A robot's foot has a front and a rear upright on a common sole. Between them go two small braces, which keep the uprights apart and square. That's four a robot, 800 a year.

Heights are from the floor. The uprights' inner faces are 34 mm apart, and each is 2 mm thick. Their slots for the braces are 10 mm to each side of the foot's centre line, 2.25 mm wide and 2.55 high, with the middle at 7 mm. The sole's top is at 4.2 mm.

The ankle rolls between the uprights. It sweeps a circle of 15.7 mm radius about an axis at 22 mm on the centre line, and nothing may enter that circle. Expect pushes of 7 N along the brace, indoors.

The sweeping ankle decides the height. A 2 mm plate standing on edge has its inner face 9 mm from the centre line. With its top at 8.2 mm, that corner is √(9² + 13.8²) = 16.5 mm from the ankle's axis, 0.8 mm outside the circle.

So the brace is a strip 34 mm long and 4 high, which stands on the sole. It's laser-cut from 2 mm cast acrylic.

The tabs take the upper 2.4 mm of each end and are flush with the uprights outside, with chamfered corners. The lower 1.6 mm is a shoulder that sets the distance between the uprights. The slot's play leaves 1.525 mm of it bearing, so a push of 7 N puts 7 / (1.525 × 2) = 2.3 MPa on it.

CAD program (build123d, mm):

```python
"""Foot brace, drawn flat: x runs along it, y is the height from the floor."""

from build123d import *

T = 2  # cast acrylic sheet, within 0.16
TAB_LEAD_IN = 0.5
WIDE = 34
SOLE_Z = 2.2
SOLE_TOP = SOLE_Z + T
BRACE_TOP = 8.2
BRACE_TAB = 2.4


def outline(points):
    """A face through (x, y) or (x, y, corner radius) points."""
    if sum(a[0] * b[1] - b[0] * a[1] for a, b in zip(points, [*points[1:], points[0]])) < 0:
        points = points[::-1]
    face = Face(Wire.make_polygon([p[:2] for p in points]))
    for x, y, radius in (p for p in points if len(p) > 2 and p[2]):
        face = face.fillet_2d(radius, [face.vertices().sort_by_distance((x, y, 0))[0]])
    return face


def both_sides(half):
    return [*half, *((-p[0], *p[1:]) for p in half[::-1])]


def tabs(at, length, across, angle=0):
    """A tab with chamfered corners on each of two opposite edges that lie `across` apart."""
    x, y = length / 2, across / 2 + T
    with Locations(at):
        add(outline(both_sides([(x - TAB_LEAD_IN, -y), (x, TAB_LEAD_IN - y), (x, y - TAB_LEAD_IN), (x - TAB_LEAD_IN, y)])), rotation=angle)


with BuildPart() as plate:
    with BuildSketch():
        with Locations((0, (SOLE_TOP + BRACE_TOP) / 2)):
            Rectangle(WIDE, BRACE_TOP - SOLE_TOP)
        tabs((0, BRACE_TOP - BRACE_TAB / 2), BRACE_TAB, WIDE, 90)
    extrude(amount=T)

result = plate.part
```
